In endlessly turning robot joints, power passes through a small slip ring above a round circuit board. Its outer body has to be kept from turning. Heights are from the board's top.

- The slip ring's body is 12.5 mm across and stands from 0.5 to 14 mm. Leads leave through the middle of its top.
- Below, its 3.8 mm stub sits in soft bedding in a turning tube on the joint's axis. The tube may run slightly off the board's centre, and the stub must bear no side load.
- The board has three holes on a 34 mm circle, over M2 threads.
- Components up to 2.5 mm high stand on the board between them.
- The only loads are the brushes' slight drag and the pull of thin wires.
- Four joints per robot use it, so 40 a year.

The tube, not the board, has to decide where the slip ring stands. The three screw holes are therefore 2.7 mm wide for M2 screws, which gives about 0.35 mm of float. The fitter lets the stub find its centre, then tightens.

The body enters a 12.8 mm sleeve with a 1.5 mm wall from below; the play leaves room for adhesive. A lip at 14 mm sets the height and leaves a 9.8 mm opening for the leads. The sleeve starts 2.9 mm up, and three arms, 4 mm wide and 1.6 mm thick, run out at that level above the components. Only three 5.2 mm feet touch the board.

With hardly any load, thin PA12 is enough, and it insulates beside live contacts. Printing from powder makes the sleeve, arms and feet in one piece, with no supports to pick out of the bore.

CAD program (CadQuery, mm):

```python
"""Slip ring holder. Stands over the board's parts on the board's three screws. Its holes are wide, so that the tube centres it before they are tightened."""

import cadquery as cq

CLEARANCE = {2: 2.4, 2.5: 2.9, 3: 3.4, 4: 4.5, 5: 5.5, 6: 6.6, 8: 9}
PRINT_PLAY = 0.3
JOINT_BOARD_PCD = 34
SLIP_RING = (12.5, 13.5)
SLIP_LIFT = 0.5
HOLDER_FOOT = 4.5


def feet():
    """A workplane on the board with a point at each of its three screws."""
    return cq.Workplane("XY").polarArray(JOINT_BOARD_PCD / 2, 90, 360, 3)


bore, top = (SLIP_RING[0] + PRINT_PLAY) / 2, SLIP_LIFT + SLIP_RING[1]
under = HOLDER_FOOT - 1.6

# The tube, with a lip over the slip ring and a lead-in at its lower end
tube = (
    cq.Workplane("XZ")
    .polyline([
        (bore, under + 0.4),
        (bore + 0.4, under),
        (bore + 1.5, under),
        (bore + 1.5, top + 1),
        (bore - 1.5, top + 1),
        (bore - 1.5, top),
        (bore, top),
    ])
    .close()
    .revolve(360, (0, 0, 0), (0, 1, 0))
)

# The arms start inside the tube's wall and end at the screws
arm_start, arm_end = bore + 1, JOINT_BOARD_PCD / 2
arms = (
    cq.Workplane("XY", origin=(0, 0, under))
    .polarArray((arm_start + arm_end) / 2, 90, 360, 3)
    .rect(arm_end - arm_start, 4)
    .extrude(1.6)
)

holder = (
    tube
    .union(arms)
    .union(feet().circle(2.6).extrude(HOLDER_FOOT))
    .cut(feet().circle((CLEARANCE[2] + PRINT_PLAY) / 2).extrude(HOLDER_FOOT))
)

result = holder
```
